- A shoe on the outside of a mower head's left side plate. It lifts the head over rises before the plate digs in.
- Datum: three M8 threads in the plate (the middle one in an insert flush with it), in a row, 57 and 78 mm apart from the rear.
- At the lowest cut this row is level and 52 mm above the ground. A roller carries the head there, so the shoe should just clear flat ground.
- The roller's bearing housing comes within 42 mm of the rearmost thread.
- A track runs alongside, 84 mm out from the plate.
- The plate runs on ahead of the threads. 81 mm ahead of the foremost one its lower edge is still 44.5 mm below the row; from there its nose rises and rounds off, and ends 173 mm ahead of that thread.
- A flap's cheeks swing beside the nose, up to 10 mm out from the plate. Below the row they stay 100 mm ahead of the foremost thread.
- Load: up to 1.1 kN, if one side takes the whole head.
- Travel is forward over soil and stones; the shoe is a wearing part.
- 150 a year.

A wearing part should be cheap to make again, so this is one laser-cut blank of 5 mm S355 with two folds.

The sole is 260 mm long and 50 mm wide. It lies 48 mm below the screws, so it clears flat ground by 4 mm at the lowest cut and leaves 34 mm to the track. In front the toe rises 28 mm over 34 mm. With a sole of 200 mm it would come too late for a bump: the plate's nose would reach 104 mm further forward, with its lower edge only 3.5 mm above the sole's level, and dig in first. At 260 mm the sole runs 14 mm past the point where the nose begins to rise, and the 44 mm of nose ahead of the toe lie higher than its tip. The toe keeps 14 mm from the plate over its whole length, so the flap's cheeks pass with 4 mm to spare. For this the sole has a notch beside the plate, which starts 5 mm behind its front edge and also frees the toe's fold. Sole and wall end there 90 mm ahead of the foremost thread, 10 mm behind the cheeks. The wall is 70 mm high and has three 9 mm holes.

On the sole the load acts at worst at the outer edge, 45 mm from the wall: 1.1 kN × 45 mm = 50 N m. Spread over 100 mm of length, that is 50,000 / 417 mm³ = 120 MPa, a third of the yield. The toe bears more: at its tip the load acts 38 mm ahead of a fold 36 mm wide, and 41,800 / 150 mm³ = 279 MPa, 79% of the yield. It holds. The tip lies 264 mm ahead of the rearmost screw, so the foremost, 135 mm ahead of that one, bears 1.1 kN × 264 / 135 = 2.2 kN across it, which is little for an M8.

The part in CadQuery (millimetres):

```python
"""Left skid. The plate's face is at x = 0 and the shoe lies toward -x; y runs forward from the sole's rear edge, z up from its underside. The rearmost thread is at y = 30, z = 48."""

import math
import cadquery as cq

CLEAR = {3: 3.4, 4: 4.5, 5: 5.5, 6: 6.6, 8: 9, 10: 11, 12: 13.5, 16: 17.5}  # clearance holes, ISO 273
BEND_R = {1: 1, 1.5: 2, 2: 2, 3: 3, 4: 5, 5: 6}  # inside radius for each thickness
SKID_L = 260  # carries the toe to where the plate's nose rises
SKID_W = 50
SKID_H = 70
SKID_T = 5
SKID_HOLES = [(30, 48), (87, 48), (165, 48)]

x, gap = -SKID_W, -14  # the flap's cheeks pass between the plate and the toe
r = BEND_R[SKID_T]
R = r + SKID_T  # outside radius of the bends

# Sole and toe, drawn from the side
slope = math.atan2(28, 34)
toe_bend = SKID_L - R * math.tan(slope / 2)  # where the sole starts to curve up


def on_bend(radius, angle):
    return (toe_bend + radius * math.sin(angle), R - radius * math.cos(angle))


tip = (SKID_L + 34, 28)
shoe = (
    cq.Workplane("YZ", origin=(gap, 0, 0))
    .moveTo(0, 0)
    .lineTo(toe_bend, 0)
    .threePointArc(on_bend(R, slope / 2), on_bend(R, slope))
    .lineTo(*tip)
    .lineTo(tip[0] - SKID_T * math.sin(slope), tip[1] + SKID_T * math.cos(slope))
    .lineTo(*on_bend(r, slope))
    .threePointArc(on_bend(r, slope / 2), (toe_bend, SKID_T))
    .lineTo(0, SKID_T)
    .close()
    .extrude(x - gap)
)

# The sole beside the plate; the notch there frees the toe's fold
plate_l = SKID_L - 5
strip = cq.Workplane("XY").box(-R - gap, plate_l, SKID_T, centered=False).translate((gap, 0, 0))

# Bend between sole and plate, as long as the plate's lower edge
end = 10 * R / SKID_H
c = math.sqrt(0.5)
bend = (
    cq.Workplane("XZ", origin=(0, end, 0))
    .moveTo(-R, 0)
    .threePointArc((-R + R * c, R - R * c), (0, R))
    .lineTo(-SKID_T, R)
    .threePointArc((-R + r * c, R - r * c), (-R, SKID_T))
    .close()
    .extrude(-(plate_l - 2 * end))
)

# Plate with its screw holes
plate = (
    cq.Workplane("YZ")
    .polyline([(end, R), (plate_l - end, R), (SKID_L - 15, SKID_H), (10, SKID_H)])
    .close()
    .pushPoints(SKID_HOLES)
    .circle(CLEAR[8] / 2)
    .extrude(-SKID_T)
)

result = shoe.union(strip).union(bend).union(plate)
```
